Under the flat belly of an underwater vehicle this part holds the plug on to which a round battery slides from astern, and leads its cable up into the dry hull at 1.2 MPa; 100 are needed a year. From the centre of the hull's 24 mm hole, at the belly, two M5 threads 11.5 mm deep lie 18.5 mm to each side, and the plug's flange, 38 x 24 mm with two M3 screws 30 mm apart, seats 16 mm aft with its axis 20 mm down; its 19.9 mm spigot carries an O-ring, and its lead ends in a connector of 15.5 x 8.2 mm. A 6 mm pin on the battery, 16 mm below the plug's axis, reaches 1.5 mm forward of the hole's centre and must be guided so that the battery can't roll, and there is room to 39.5 mm below the belly, where the skid's foam begins.

The cable has to turn a corner in the dry, so the dock is a block with two bores that meet. I mill it from 6061 and anodise it.

The connector's diagonal is 17.5 mm. A 20 mm bore takes the plug's spigot and lets the connector through first, and a 22 mm way leads it up. A 2 mm pilot, 23.9 mm across, enters the hull's hole, with a face groove for a 1.5 mm O-ring round its root. Water presses the plug inward with 1.2 x 314 = 377 N, on to its flange, so the two M3 screws needn't hold against depth.

The block is 38 mm high. A slot 6.4 mm wide in its underside takes the pin with 0.2 mm on each side and 0.4 mm above, and 2.6 mm of metal separates it from the plug's bore.

Two M5 x 40 screws sit in recesses 7 mm deep, which leaves 9 mm of thread in the hull. The outline narrows towards the bow.

CAD program (OpenSCAD, mm):

```openscad
// Battery dock. x runs aft, y to starboard, z up; the centre of the hull's hole, at the belly, is at (-56.5, 0, 60).

$fn = 96;
eps = 0.01;

BATTERY_Z = 40;
PITCH_3 = 0.5;
CLEAR_5 = 5.5;
GLAND = 1.15;
GLAND_W = 2.1;
HULL_BOTTOM = 60;
DOCK_X = -56.5;
DOCK_L = 32;
DOCK_W = 49;
DOCK_Z = 22;
DOCK_SCREW_Y = 18.5;
DOCK_BORE = 20;
DOCK_WAY = 22;  // the way passes the lead's XT60 plug
DOCK_FLOOR = 32;
DOCK_RING = 24;
DOCK_PILOT = 2;
DOCK_FLANGE = [38, 24, 3];
DOCK_FLANGE_SCREW_Y = 15;
BATTERY_BOW = -30;
KEY_R = 16;
KEY_D = 6;
KEY_L = 35;
KEY_IN = 7;
KEY_PLAY = 0.4;
KEEL_SLEEVE = [5.3, 8, 30];
KEEL_WASHER = [5.3, 10, 1];
KEEL_BOLT_Z = HULL_BOTTOM - KEEL_SLEEVE[2] - KEEL_WASHER[2];
SIDES = [-1, 1];  // port, starboard

// How deep the tap drill's full diameter goes under a thread.
function drill_depth(depth, pitch) = depth + 1.6 * pitch;

// A blind thread from z = 0 down, over its tap drill's hole.
module tapped_hole(d, depth, pitch) {
    core = (d - pitch) / 2;
    floor_z = -drill_depth(depth, pitch);
    rotate_extrude()
        polygon([
            [0, eps], [0, floor_z - core * tan(20)], [core, floor_z],
            [core, -depth], [d / 2, -depth], [d / 2, eps]
        ]);
}

// A flat-bottomed hole from z = 0 down.
module bore(d, depth) {
    translate([0, 0, -depth])
        cylinder(d = d, h = depth + eps);
}

// An outline stretched round circles [x, y, radius] and their mirror images.
module belt_plan(circles) {
    hull()
        for (c = circles, side = SIDES)
            translate([c[0], side * c[1]])
                circle(c[2]);
}

corners = [
    [DOCK_X + DOCK_L / 2 - 2, DOCK_FLANGE[0] / 2 - 1, 2],
    [DOCK_X, DOCK_SCREW_Y, DOCK_W / 2 - DOCK_SCREW_Y],
    [DOCK_X - DOCK_L / 2 + 6, 5, 6]
];

// The block, with the face seal's groove round the pilot.
module body() {
    pilot_r = DOCK_RING / 2 - 0.05;
    difference() {
        translate([0, 0, DOCK_Z])
            linear_extrude(HULL_BOTTOM - DOCK_Z)
                belt_plan(corners);
        translate([DOCK_X, 0, HULL_BOTTOM])
            bore(2 * (pilot_r + GLAND_W), GLAND);
    }
    // the inner land bears the ring against the water
    translate([DOCK_X, 0, HULL_BOTTOM - GLAND - 1])
        cylinder(r = pilot_r, h = GLAND + 1 + DOCK_PILOT);
}

difference() {
    body();

    translate([DOCK_X, 0, HULL_BOTTOM + DOCK_PILOT])
        bore(DOCK_WAY, HULL_BOTTOM + DOCK_PILOT - DOCK_FLOOR);

    translate([DOCK_X + DOCK_L / 2, 0, BATTERY_Z])
        rotate([90, 0, 90]) {
            bore(DOCK_BORE, DOCK_L / 2);
            translate([0, 0, -0.6 - eps])
                cylinder(r1 = DOCK_BORE / 2 - eps, r2 = DOCK_BORE / 2 + 0.6 + eps, h = 0.6 + 2 * eps);
            for (side = SIDES)
                translate([side * DOCK_FLANGE_SCREW_Y, 0, 0])
                    tapped_hole(3, 7, PITCH_3);
        }

    // the battery seats only with its key in this slot
    translate([0, 0, DOCK_Z - eps])
        linear_extrude(BATTERY_Z - KEY_R + KEY_D / 2 + KEY_PLAY - DOCK_Z + eps)
            hull()
                for (x = [BATTERY_BOW + KEY_IN - KEY_L, DOCK_X + DOCK_L / 2 + KEY_D])
                    translate([x, 0])
                        circle(d = KEY_D + KEY_PLAY);

    for (side = SIDES)
        translate([DOCK_X, side * DOCK_SCREW_Y, DOCK_Z - eps]) {
            cylinder(d = CLEAR_5, h = HULL_BOTTOM - DOCK_Z + 2 * eps);
            cylinder(r = 4.75, h = KEEL_BOLT_Z - DOCK_Z + eps);
        }
}
```
